A pool-cleaning robot carries an endless track on each side. It grips the floor and drives one wheel from the other. Heights are from the line through both wheel axes.

- Wheels: 304 mm apart, 84 mm across the running face, 28 mm between flanges.
- Each wheel has 18 cross grooves, 3.4 mm deep, 5.6 mm wide at the mouth and 3.8 mm at the bottom. The middle 11 mm of the face is open for a drive belt, which stays within 34 mm of the axis.
- The track sets the ride height: floor 52 to 53 mm below the line.
- Fixed posts pass 53.3 mm above the line.
- Inside the track, midway between the wheels, the flange of the belt's drive pulley reaches 37 mm above the line.
- Two guide rollers bear on the inside of the lower run, 39 mm below the line.
- There is no tensioner; it must be fitted by hand over the wheels, before their outer flanges are screwed on.
- Pull if the wheel that it drives jams: 130 N.
- Wet tiles, chlorinated water, sun.

4,000 are needed a year.

With no tensioner, the track itself has to be elastic. I mould it as one loop in a polyether TPU of 85 Shore A, which resists water better than a polyester grade.

The band is 26 mm wide and 3 mm thick, with 1 mm to each flange. It is moulded with 40.5 mm inside radius at its ends, so the 42 mm wheels stretch it by 1.1%. Its 58 teeth then have a pitch of 15.2 mm, the same as the 18 grooves.

Inside are cogs 3 mm deep. They run across the full width, so each is driven at both ends, beside the belt, and the guides roll on their tips. Outside are lugs 7.5 mm high, 6.8 mm wide at the root and 5 mm at the tip. On the wheel they reach 42 + 3 + 7.5 = 52.5 mm.

A jam at 130 N puts 130 / 78 mm² = 1.7 MPa in the band. TPU stretches noticeably at that stress, so whether the cogs stay in their grooves is to be tested. The other run goes slack meanwhile. When that is the upper one, it can sag the 42 - 3 - 37 = 2 mm to the drive pulley's flange, so the test is to be run in both directions and must also show that the cogs don't catch there.

The part in build123d (millimetres):

```python
"""Track. x runs along the line through the wheel axes, from midway between them; y is the height above it; z runs across the track, from the robot's centre plane."""

import math
from build123d import *

AXLE_Y = 152
TRACK_FROM, TRACK_TO, TRACK_T, TRACK_TIP = 155, 181, 3, 51
WHEEL_R = 42
TRACK_LUGS = 58
TRACK_STRETCH = 1.5
TRACK_R = WHEEL_R - TRACK_STRETCH
TRACK_BACK = TRACK_R + TRACK_T
LUG_ROOT, LUG_TIP, LUG_EDGE = 7, 5, 1
COG_DEPTH = 3
COG_ROOT = 5.4
COG_TIP = 3


def outline(*corners, plane=Plane.XZ):
    """A sketch through the corners. A third size rounds its corner."""
    with BuildSketch(plane) as sketch:
        Polygon(*[corner[:2] for corner in corners], align=None)
        for x, y, radius in [corner for corner in corners if len(corner) == 3]:
            fillet(sketch.vertices().sort_by_distance((x, y))[0], radius)
    return sketch.sketch


def cog(radius, play=0):
    """The section of a cog under a band of that inside radius, or with play of its groove."""
    tip = radius - COG_DEPTH - play
    return outline((radius + 1, -COG_ROOT / 2 - play), (radius + 1, COG_ROOT / 2 + play), (tip, COG_TIP / 2 + play), (tip, -COG_TIP / 2 - play), plane=Plane.XY)


def lug_places():
    """At one pitch all round, along the middle of the band; x points outward."""
    middle, count = TRACK_R + TRACK_T / 2, TRACK_LUGS // 2
    pitch, half = (2 * AXLE_Y + math.pi * middle) / count, []
    for way in [(k - (count - 1) / 2) * pitch for k in range(count)]:
        straight = max(-AXLE_Y, min(way, AXLE_Y))
        half.append(Location((straight, 0), 90 - math.degrees((way - straight) / middle)))
    return half + [Rot(0, 0, 180) * place for place in half]


with BuildSketch() as lug:
    Polygon((TRACK_BACK - 1, -LUG_ROOT / 2), (TRACK_TIP, -LUG_TIP / 2), (TRACK_TIP, LUG_TIP / 2), (TRACK_BACK - 1, LUG_ROOT / 2), align=None)
    fillet(lug.vertices().group_by(Axis.X)[-1], LUG_EDGE)
with BuildPart() as track:
    with BuildSketch(Plane.XY.offset(TRACK_FROM)):
        SlotCenterToCenter(2 * AXLE_Y, 2 * TRACK_BACK)
        SlotCenterToCenter(2 * AXLE_Y, 2 * TRACK_R, mode=Mode.SUBTRACT)
        teeth = [lug.sketch, cog(TRACK_R)]
        with Locations(*lug_places()):
            add(teeth)
    extrude(amount=TRACK_TO - TRACK_FROM)

result = track.part
```
